A robot's rear shell is held to its central column at two heights, and the upper place also carries the emergency stop. One part must serve both places; 2,000 a year.

Datum: the column's back face, at the middle of the place.
- The column is 40 mm wide, with M4 threads on its centre line 36 mm above and below.
- The shell's two fixing points lie 34 mm behind the column and 38 mm to each side. They are 2.5 mm thick and take M4 screws from outside.
- The stop button is centred between them, needs a 22.3 mm hole to IEC 60947-5-1, and reaches 28 mm toward the column. Its nut is 28 mm across flats.
- A hard slap on the button: 150 N toward the column.

The part must stand 34 mm off the column and leave the middle free for the switch. A hat section does both. It is laser cut from 2 mm DC01 steel, bent four times and zinc plated.

Its feet lie on the column and are screwed at ±36 mm. The legs stand 48 mm apart from middle to middle, which leaves 46 mm clear, so the nut turns freely between them, and the switch ends 6 mm short of the column. The face is 96 mm wide, which puts 10 mm of sheet outside each shell screw. M4 clinch nuts sit there, because the screws come from outside and the sheet is too thin to tap.

Taken as a plain beam across the legs, the face bends with 150 N × 48 mm / 4 = 1.8 N m. Beside the 22.3 mm hole that gives 37 MPa. The lower bracket has the same hole and leaves it empty, so one part serves both places.

The part in OpenSCAD (millimetres):

```openscad
// Back bracket. X points forward and Z up; the column's back face lies at x = 20, with the middle of the place at y = z = 0.

$fn = 96;

COLUMN_X = 40;
COLUMN = 40;
COLUMN_BACK = COLUMN_X - COLUMN / 2;
BACK_X = -14;
BACK_SCREW_Y = 38;
BACK_FEET = 36;
NUT_HOLE = 5.4;  // self-clinching M4 nuts, wherever a sheet is thinner than its screw

THICKNESS = 2;
WIDTH = 96;

// Middle line of the sheet, as [x, z].
function hat(foot, leg, low, high) =
    [[low, -foot], [low, -leg], [high, -leg], [high, leg], [low, leg], [low, foot]];

BACK_BRACKET = hat(45, 24, COLUMN_BACK - THICKNESS / 2, BACK_X + THICKNESS / 2);

function unit(v) = v / norm(v);
function left(v) = [-v[1], v[0]];
function reversed(points) = [for (i = [len(points) - 1 : -1 : 0]) points[i]];

// Arc around the right-angled corner b, moved to the left of the line by shift.
function bend(a, b, c, radius, shift) =
    let (
        u = unit(b - a),
        v = unit(c - b),
        centre = b + radius * (v - u),
        r = radius - sign(cross(u, v)) * shift,
        steps = $fn / 4
    )
    [for (i = [0 : steps]) centre + r * (u * sin(90 * i / steps) - v * cos(90 * i / steps))];

// One face of the sheet, from end to end.
function face(line, radius, shift) =
    let (n = len(line) - 1)
    [
        line[0] + shift * left(unit(line[1] - line[0])),
        for (i = [1 : n - 1]) each bend(line[i - 1], line[i], line[i + 1], radius, shift),
        line[n] + shift * left(unit(line[n] - line[n - 1]))
    ];

// Bent sheet: its middle line on the XZ plane, and its width across that plane. The inside radius is one thickness.
module bent(line, thickness, width) {
    rotate([90, 0, 0])
        linear_extrude(width, center = true)
            polygon(concat(
                face(line, 1.5 * thickness, thickness / 2),
                reversed(face(line, 1.5 * thickness, -thickness / 2))
            ));
}

// Round holes at [y, z] that reach this far to both sides of the plane at x.
module holes(x, spots, diameter, depth) {
    translate([x, 0, 0])
        rotate([90, 0, 90])
            for (spot = spots)
                translate([spot[0], spot[1], 0])
                    cylinder(h = 2 * depth, d = diameter, center = true);
}

difference() {
    bent(BACK_BRACKET, THICKNESS, WIDTH);
    holes(COLUMN_BACK, [[0, BACK_FEET], [0, -BACK_FEET]], 5.2, 3);
    holes(BACK_X, [[BACK_SCREW_Y, 0], [-BACK_SCREW_Y, 0]], NUT_HOLE, 3);
    holes(BACK_X, [[0, 0]], 22.3, 3);  // IEC 60947-5-1
}
```
